- This part joins a screwed valve body to a canister's wall, gas-tight. Datum: the plane where the body's end seats, z outward.
- The wall is 4 mm steel, 147.8 mm in outer diameter, with an 18 mm hole. Its outer face is at z = -6.1. On one side, from 9 mm off the hole's axis, the wall curves inward at a 22 mm radius.
- The body has a 7/8-20 UNEF female thread to z = 9.8 and an end face of 23.7 to 25.4 mm diameter. A 22.7 mm bore from z = 1.4 to 3.7 is for a 19.5 x 1.5 mm O-ring.
- A disc rests on this part's outer end at z = 9.5. Its gas holes reach 18.7 mm diameter. A 7 mm hub extends to z = 5.5, and a 4.8 mm stem tip moves to z = -1.5.
- Loads: 61 Nm tightening, 28 bar, and 400 N sideways at z = 35.
- 4,000 a year.

It must be welded to the wall, so it is turned from S355, a weldable steel.

A 17.8 mm stub centres it in the hole and ends at the wall's inner face. The collar flares to 30 mm and bears on the wall. Because the wall is round, a gap of up to 1.5 mm opens at the collar's sides, and one of 0.8 mm where the wall curves inward. The weld must fill both.

The O-ring groove is 20.3 mm in diameter and 2.1 mm wide. It gives 4% stretch and 20% squeeze, and serves as the thread's run-out. It is also the weakest section: 61 Nm pulls with about 13.7 kN on 191 mm², or 72 MPa. The 400 N adds 20 MPa in bending.

The 13 mm bore passes the stem tip. Over the last 5 mm it flares to 18.6 mm, which uncovers the disc's gas holes to within 0.05 mm and leaves a rim for the disc to rest on.

CAD program (CadQuery, mm):

```python
"""Adapter."""

import cadquery as cq

LAP_D = 139.4
LAP_GAP = 0.2
CAP_T = 4
CAP_R = LAP_D / 2 + LAP_GAP + CAP_T  # outer radius of the cap, which is the canister's wall here
PORT_HOLE_D = 18  # in the cap's wall
SHOULDER_R = 80  # from the vessel's axis
ADAPTER_THREAD_D = 22.225  # 7/8-20 UNEF
BOSS_D, BOSS_L = 25.4, 2.5
COLLAR_D, COLLAR_LAND = 30, 0.5  # the flared foot bears on the cap; the bead round it is left out
COLLAR_Z = CAP_R - SHOULDER_R
STUB_D, ADAPTER_BACK = PORT_HOLE_D - 0.2, CAP_T - COLLAR_Z  # centres the adapter in the cap's wall
SPIGOT_L = 9.5  # four turns engage: 54 MPa of shear at 61 Nm
NECK_D = 20.3
NECK_L = 2.1
ADAPTER_BORE, FLARE_D, FLARE_L = 13, 18.6, 5
THREAD_CHAMFER, STUB_CHAMFER = 0.9, 0.5
GLAND_D = 22.7
GLAND_LEAD = 1.4
NECK_END = GLAND_LEAD + NECK_L  # the O-ring's groove lies beyond the lead-in
GROOVE_WALL_D = GLAND_D - 0.2
ADAPTER_OUTSIDE = [
    (ADAPTER_THREAD_D / 2 - THREAD_CHAMFER, SPIGOT_L), (ADAPTER_THREAD_D / 2, SPIGOT_L - THREAD_CHAMFER),
    (ADAPTER_THREAD_D / 2, NECK_END), (NECK_D / 2, NECK_END), (NECK_D / 2, GLAND_LEAD),
    (GROOVE_WALL_D / 2, GLAND_LEAD), (GROOVE_WALL_D / 2, 0), (BOSS_D / 2, 0),
    (BOSS_D / 2, -BOSS_L), (COLLAR_D / 2, COLLAR_Z + COLLAR_LAND)]
ADAPTER_STUB = [
    (COLLAR_D / 2, COLLAR_Z), (STUB_D / 2, COLLAR_Z), (STUB_D / 2, STUB_CHAMFER - ADAPTER_BACK),
    (STUB_D / 2 - STUB_CHAMFER, -ADAPTER_BACK)]
ADAPTER_INSIDE = [(ADAPTER_BORE / 2, -ADAPTER_BACK), (ADAPTER_BORE / 2, SPIGOT_L - FLARE_L), (FLARE_D / 2, SPIGOT_L)]

adapter = (
    cq.Workplane("XZ")
    .polyline(ADAPTER_OUTSIDE + ADAPTER_STUB + ADAPTER_INSIDE)
    .close()
    .revolve(360, (0, 0, 0), (0, 1, 0))
)

result = adapter
```
